The outer link of a sack lifter's jib hangs from a 220 × 150 mm elbow plate on its top, centred at x = 0, and carries 633 N on two ropes that leave downwards at x = 1,381 mm, 56 mm either side of centre. Inside lie a 110 mm square air cylinder from x = −160 to 478, with a port facing down at 459 for a valve with a Ø24 body, and Ø110 rope sheaves, 127 mm wide in all, which work between 541 and 1,386 and must be reached from above; the front ones turn on a Ø20 cross axle at 1,331 with a Ø25 sleeve at one end, and three M8 cross bolts stand 60.5 mm from that axle. Plates close both ends, each with four M6 screws, and the lift squeezes the link with 2.8 kN, between the rear plate and the front axle and plate; two M6 hose eyes hang at x = 1,315, 58 mm off centre; 60 a year.

What goes inside sizes this beam, not the load. A 150 × 150 × 3 mm tube leaves 144 mm for a 110 mm cylinder and 127 mm of sheaves. It is standard S355 stock, sawn to 1,592 mm, so only the openings need machining.

The roof hatch is 850 × 110 mm, from x = 530 to 1,380, and lays nearly the whole tackle open. It is also the weakest section. At its rear end the ropes' load gives 633 × 0.851 = 539 N m on 43,700 mm³, or 12 MPa. Its corners have 20 mm radii, and ten M4 holes along its long sides take a cover.

The axle's hole is Ø20 in one wall and Ø25 in the other, for the sleeve. The two are reamed in line, since they set the sheaves square. In the floor are a Ø28 hole for the valve, two Ø14 holes for the ropes and two for the hose eyes.

The part in FreeCAD (millimetres):

```python
"""Outer arm."""

import math
import FreeCAD as App
import Part
from FreeCAD import Vector

M4_D = 4
M6_CLEAR = 6.6
M8_D, M8_CLEAR = 8, 9
OUTER_REACH = 1381
RIM_LOW = 100
RIM_HIGH = 2100
FALLS = 4
STROKE = (RIM_HIGH - RIM_LOW) / FALLS
ARM, ARM_WALL, ARM_R = 150, 3, 6
PLUG_SPIGOT = 17
PLUG_SCREW_IN = 9
PLUG_SCREW_PITCH = 50
NOSE_X = 1415
HATCH, HATCH_X, HATCH_R = (850, 110), 955, 20  # over the whole tackle, to reeve and inspect the ropes
HATCH_LAP = 14
HATCH_SCREWS = 5
CYLINDER_CAP = 38
CYLINDER_L = 138 + STROKE
CYLINDER_X = -160
TAIL_X = CYLINDER_X - PLUG_SPIGOT
LIFT_PORT_X, LIFT_PORT_HOLE = CYLINDER_X + CYLINDER_L - CYLINDER_CAP / 2, 28
ROPE_GAP = 112
ROPE_HOLE = 14
SHEAVE_PITCH_D = 100
SHEAVE_D = 110
NOSE_AXLE_X = OUTER_REACH - SHEAVE_PITCH_D / 2
KEEPER_GAP = 1.5
KEEPER_R, KEEPER_ANGLES = SHEAVE_D / 2 + KEEPER_GAP, (90, 0, -90)
AXLE_D = 20
WALL_SLEEVE_D = 25
ARM_POST_X = 1315
ARM_POST_Y = 58

X, Y, Z = Vector(1, 0, 0), Vector(0, 1, 0), Vector(0, 0, 1)


def polar(radius, angle):
    return radius * math.cos(math.radians(angle)), radius * math.sin(math.radians(angle))


def sunk(d, depth, point, outward):
    """A flat-bottomed bore, down from point, against outward."""
    return Part.makeCylinder(d / 2, depth, point, outward * -1)


def both(size):
    return -size / 2, size / 2


def rounded_box(length, width, height, corner, radius, way):
    """A box whose four edges along way are rounded."""
    box = Part.makeBox(length, width, height, corner)
    edges = [e for e in box.Edges if abs(e.tangentAt(e.FirstParameter).dot(way)) > 0.99]
    return box.makeFillet(radius, edges)


def square_tube(side, wall, radius, start, length):
    bore = side - 2 * wall
    outside = rounded_box(length, side, side, Vector(start, -side / 2, -side / 2), radius, X)
    inside = rounded_box(length, bore, bore, Vector(start, -bore / 2, -bore / 2), radius - wall, X)
    return outside.cut(inside)


PLUG_SCREWS = []  # tail and nose: two screws in the +y wall, and two in the floor or the roof
for x, level in ((TAIL_X + PLUG_SCREW_IN, -1), (NOSE_X - PLUG_SCREW_IN, 1)):
    PLUG_SCREWS += [(Vector(x, ARM / 2, z), Y) for z in both(PLUG_SCREW_PITCH)]
    PLUG_SCREWS += [(Vector(x, y, level * ARM / 2), Z * level) for y in both(PLUG_SCREW_PITCH)]
KEEPER_BOLTS = [(NOSE_AXLE_X + x, z) for x, z in (polar(KEEPER_R + M8_D / 2, angle) for angle in KEEPER_ANGLES)]
HATCH_HOLES = [(HATCH[0] * (k / (HATCH_SCREWS - 1) - 0.5), y) for y in both(HATCH[1] + HATCH_LAP) for k in range(HATCH_SCREWS)]

arm = square_tube(ARM, ARM_WALL, ARM_R, TAIL_X, NOSE_X - TAIL_X)

hatch_corner = Vector(HATCH_X - HATCH[0] / 2, -HATCH[1] / 2, ARM / 2 - ARM_WALL)
arm = arm.cut(rounded_box(HATCH[0], HATCH[1], ARM_WALL, hatch_corner, HATCH_R, Z))

holes = [sunk(M4_D, ARM_WALL, Vector(HATCH_X + x, y, ARM / 2), Z) for x, y in HATCH_HOLES]
holes.append(sunk(AXLE_D, ARM, Vector(NOSE_AXLE_X, ARM / 2, 0), Y))
holes += [sunk(M8_CLEAR, ARM, Vector(x, ARM / 2, z), Y) for x, z in KEEPER_BOLTS]
holes += [sunk(M6_CLEAR, ARM_WALL, point, outward) for point, outward in PLUG_SCREWS]
floor_holes = [
    (LIFT_PORT_HOLE, [(LIFT_PORT_X, 0)]),
    (ROPE_HOLE, [(OUTER_REACH, y) for y in both(ROPE_GAP)]),
    (M6_CLEAR, [(ARM_POST_X, y) for y in both(2 * ARM_POST_Y)]),
]
for d, points in floor_holes:
    holes += [sunk(d, ARM_WALL, Vector(x, y, -ARM / 2), Z * -1) for x, y in points]
arm = arm.cut(holes)
arm = arm.cut(sunk(WALL_SLEEVE_D, ARM_WALL, Vector(NOSE_AXLE_X, -ARM / 2, 0), Y * -1))

result = arm
Part.show(result)
```
